A quadcopter's camera hangs between two upright supports, 23 mm apart, by one M2 screw a side, and must tilt from 0 to 40° upward. Each support locates in slots 2.2 mm wide in a 3 mm floor and in a 2 mm top plate 25 mm above it; with y forward from the frame's centre, the slots are 8 mm long at y = 58.7 and 6 mm long at y = 42.8. Rubber shims, 2 mm a side, fill the gap beside the camera and hold its tilt by friction. The camera is 19 mm square and ends 5 mm behind its screws, its 14 mm lens ends 13 mm ahead of them, and the lens must stay behind guards at y = 71.2. Longer and taller cameras should also find a place; 2,000 supports are needed a year.

The slots call for a flat plate with tabs, so I rout it from 2 mm phenolic laminate, the same outline for both sides. The tabs are 0.2 mm shorter than their slots and end flush with the outer faces. Drilled reliefs at their roots let the plate's edges seat squarely.

The camera fixes the main hole. The rear corner of its body sweeps a radius of 10.7 mm, so the hole sits 11 mm above the floor. At 40° the lens rim then reaches 24.7 mm, just under the top plate. At y = 54 the rim comes no further forward than 68.8 mm, behind the guards.

Two upright slots, 4 mm behind and ahead of the hole, serve longer or shorter lenses. They rise to 12.5 mm, the middle of the bay, where taller cameras have the most room to turn. A lens 4 mm longer finds a place in the slot behind, but not the full tilt: even with the screws at 11 mm, its rim meets the top plate at 27°.

CAD program (CadQuery, mm):

```python
"""Camera plate. Tabbed into floor and top plate; the camera tilts on its M2 side screws in the hole or in one of two upright slots.
Drawn flat: x here is the brief's y, forward from the frame's centre, and y is the height above the floor."""

import cadquery as cq

TOP_T = 2
BAY_H = 25
CENTRE_T = 3
M2_CLEAR = 2.2
WINDOW_R = 0.8
CAMERA_PLATE_T = 2
TABS = [(58.7, 7.8), (42.8, 5.8)]  # middle y, length
TAB_LEAD = 0.4
RELIEF_D = 1
CAGE_FRONT = [(65, 0, 1), (65, 3, 2), (67.5, 6, 2), (67.5, 15, 2), (65, 19, 2), (65, BAY_H, 1)]
CAGE_REAR = [(37, BAY_H, 1), (37, 21, 2), (40, 18, 2), (40, 7, 2), (37, 4, 2), (37, 0, 1)]
CAGE_WINDOW = [(42.5, 8), (46, 4.5), (46, 20.5), (42.5, 17)]
PIVOT_Y, PIVOT_H = 54, 11
PIVOT_PITCH = 4  # a spare slot behind for long lenses, and one ahead for short ones
PIVOT_RISE = BAY_H / 2 - PIVOT_H  # the slots reach up to the middle of the bay, where cameras 20 to 23 high have room to tilt


def outline(corners, thickness):
    """A polygonal plate with rounded corners; those without a radius take WINDOW_R."""
    body = cq.Workplane("XY").polyline([c[:2] for c in corners]).close().extrude(thickness)
    for c in corners:
        radius = c[2] if len(c) > 2 else WINDOW_R
        if radius > 0:
            corner = cq.selectors.NearestToPointSelector((c[0], c[1], thickness / 2))
            body = body.edges(corner).fillet(radius)
    return body


def tab_edge(level, tip):
    """The corners of both tabs, from rear to front."""
    corners = []
    for y, length in sorted(TABS):
        rear, front = y - length / 2, y + length / 2
        corners += [(rear, level, 0), (rear, tip, TAB_LEAD), (front, tip, TAB_LEAD), (front, level, 0)]
    return corners


CAGE = [*tab_edge(0, -CENTRE_T), *CAGE_FRONT, *reversed(tab_edge(BAY_H, BAY_H + TOP_T)), *CAGE_REAR]
TAB_ROOTS = [(y + side * (length + RELIEF_D) / 2, h) for y, length in TABS for side in (1, -1) for h in (0, BAY_H)]
PIVOT_SLOTS = [(PIVOT_Y + side * PIVOT_PITCH, PIVOT_H + PIVOT_RISE / 2) for side in (1, -1)]

pivot = cq.Workplane("XY").center(PIVOT_Y, PIVOT_H).circle(M2_CLEAR / 2).extrude(CAMERA_PLATE_T)
slots = (
    cq.Workplane("XY")
    .pushPoints(PIVOT_SLOTS)
    .slot2D(PIVOT_RISE + M2_CLEAR, M2_CLEAR, 90)
    .extrude(CAMERA_PLATE_T)
)
reliefs = cq.Workplane("XY").pushPoints(TAB_ROOTS).circle(RELIEF_D / 2).extrude(CAMERA_PLATE_T)

plate = (
    outline(CAGE, CAMERA_PLATE_T)
    .cut(outline(CAGE_WINDOW, CAMERA_PLATE_T))
    .cut(pivot)
    .cut(slots)
    .cut(reliefs)
)

result = plate
```
